Job: hold a wiper blade under the beam of a brush head, on a robot that cleans solar panels in both directions of travel.

The beam is a profile 20 wide and more than 1,200 long. Its underside is 50 mm above the glass, with a slot for M5 nuts along the middle. The blade is a flat silicone strip, 3 thick and 1,196 long, which must reach the glass and be free to lie over either way. A clamping strip, 10 high, grips it with M4 screws at 37 mm above the glass, at ±85, ±255, ±425 and ±585 from the middle.

The only load is the blade's drag at about 19 m/min. It is always wet when the robot washes. 400 a year.

A light, long, straight holder suits folded sheet: 5052-H32, 1.2 mm, cut by laser, bent once into an angle and powder coated.

The flat leg is 19 wide, just under the beam's 20, and takes four M5 screws at ±190 and ±550 into the slot. The upright leg drops 22, to 28 mm above the glass. That backs the clamping strip over its full height, from 32 to 42, and leaves 28 mm of blade free to bend. A lower edge would stiffen the blade.

Eight 4.5 mm holes match the strip's threads. At 170 mm or less apart they keep the soft blade gripped along its length. The rail is 1,196 long, like the blade, so no end of it hangs unsupported.

The part in build123d (millimetres):

```python
"""Wiper rail."""

import math
from build123d import *

HOOD_T = 1.2
THIN_BEND = 1.5
CLEAR = {3: 3.4, 4: 4.5, 5: 5.5, 6: 6.6, 8: 9}
BEAM_Y, BEAM_Z, BEAM_W, BEAM_H = 98, 70, 20, 40  # 20 x 40 profile, slot 6
BEAM_BACK = BEAM_Y - BEAM_W / 2
BEAM_LOW = BEAM_Z - BEAM_H / 2
WIPER_X = 598
WIPER_RAIL_LOW = 28
WIPER_SCREW_Z = 37
WIPER_SCREW_X, RAIL_SCREW_X = (-585, -425, -255, -85, 85, 255, 425, 585), (-550, -190, 190, 550)
Y = Vector(0, 1, 0)
Z = Vector(0, 0, 1)
UP = (Align.CENTER, Align.CENTER, Align.MIN)


def facing(point, way, across=None):
    """The place whose z axis runs from the point along the way."""
    return Plane(origin=Vector(point), x_dir=across, z_dir=way).location


def outline(corners):
    """A face through corners (x, y), or (x, y, radius) where they are rounded."""
    points, runs = [Vector(c[0], c[1]) for c in corners], []
    for k, corner in enumerate(corners):
        p, radius = points[k], corner[2] if len(corner) > 2 else 0
        back, on = (points[k - 1] - p).normalized(), (points[(k + 1) % len(points)] - p).normalized()
        half = math.radians(back.get_angle(on)) / 2
        reach = radius / math.tan(half)
        runs.append((p + back * reach, p + (back + on).normalized() * (radius / math.sin(half) - radius) if radius else None, p + on * reach))
    edges = []
    for k, (start, middle, end) in enumerate(runs):
        if (start - runs[k - 1][2]).length > 1e-6:
            edges.append(Edge.make_line(runs[k - 1][2], start))
        if middle is not None:
            edges.append(Edge.make_three_point_arc(start, middle, end))
    face = Face(Wire(edges))
    return face if face.normal_at().Z > 0 else -face


def beside(points, offset):
    """The points of a line that runs so far to the right of the given one."""
    points = [Vector(*p) for p in points]
    rights = [(b - a).normalized().cross(Z) for a, b in zip(points, points[1:])]
    return [p + (m + n) * (offset / (1 + m.dot(n))) for p, m, n in zip(points, rights[:1] + rights, rights + rights[-1:])]


def bent(points, thickness, radius):
    """Section of a bent strip: one face runs through the points, and the sheet lies to their right."""
    left, right = [Vector(*p) for p in points], beside(points, thickness)
    turns = [0, *((b - a).cross(c - b).Z for a, b, c in zip(left, left[1:], left[2:])), 0]
    side = lambda line, way: [(p.X, p.Y, (radius + thickness * (way * turn < 0)) * bool(turn)) for p, turn in zip(line, turns)]
    return outline(side(left, 1) + side(right, -1)[::-1])


def holes(diameter, points, way, depth):
    """Plain holes from the points along the way."""
    with Locations(*[facing(p, way) for p in points]):
        Cylinder(diameter / 2, depth, align=UP, mode=Mode.SUBTRACT)


with BuildPart() as rail:
    extrude(Plane.YZ * bent([(BEAM_BACK, WIPER_RAIL_LOW), (BEAM_BACK, BEAM_LOW), (BEAM_BACK + BEAM_W - 1, BEAM_LOW)], HOOD_T, THIN_BEND), amount=WIPER_X, both=True)
    holes(CLEAR[5], [(x, BEAM_Y, BEAM_LOW) for x in RAIL_SCREW_X], -Z, HOOD_T)
    holes(CLEAR[4], [(x, BEAM_BACK, WIPER_SCREW_Z) for x in WIPER_SCREW_X], Y, HOOD_T)

result = rail.part
```
